On a tiller's stone screen, two levers each press a rubber buffer down on the roof when the screen is pushed back. We need the small seat between lever and buffer: 600 a year.

Positions are x, forwards, along the lever, with the seat's underside as the datum for height. The lever is an 8 mm upright plate. It has a step at x -240 and a level lower edge from there to x -180, 8 mm above the datum, where your part is welded. At x -180 the lever ends, and its end slopes up and back.

The buffer hangs below, centred at x -160. It is about 50 mm across, and its M10 stud points up and takes a lock nut, 16 mm across flats, which must be reachable with a spanner.

At full swing the rubber is squeezed about 10 mm. That takes roughly 2 kN by estimate, pushing up.

The seat is a short cantilever. The buffer's centre is 20 mm beyond the end of the lever's edge, so 2 kN bends it with 40 N·m. At 36 mm wide and 8 mm thick that gives 40,000 / (36 × 8² / 6) = 104 MPa, which mild steel S235 carries.

It is a flat laser-cut plate, 100 mm long. The square end butts against the lever's step, and 60 mm of its top lies along the lever's lower edge, so there is a long weld on each side. Under load the plate bears up against the front end of that edge and is pried down at the rear, so the weld there is pulled and must run right back to the step. With the pull centred about 40 mm behind the lever's end, it is 40 N·m / 0.04 m = 1 kN, which a 3 mm fillet weld on each side carries easily.

One 11 mm hole takes the stud. At 20 mm from the lever's end it leaves about 11 mm beside the nut for a spanner. The free end runs 20 mm past the hole and has 15 mm corner radii, so nothing sharp stands out. It is powder coated with the lever.

The model, in FreeCAD:

```python
"""Lever tab."""

import FreeCAD as App
import Part
from FreeCAD import Vector

PLATE = 8
M10 = 11
BUFFER_X = -160

tab = Part.makeBox(BUFFER_X + 20 + 240, 36, PLATE, Vector(-240, -18, 0))
corners = [
    e
    for e in tab.Edges
    if e.CenterOfMass.x > BUFFER_X and abs(e.tangentAt(e.FirstParameter).z) > 0.9
]
tab = tab.makeFillet(15, corners)

hole = Part.makeCylinder(M10 / 2, PLATE, Vector(BUFFER_X, 0, 0))
result = tab.cut(hole)

Part.show(result)
```
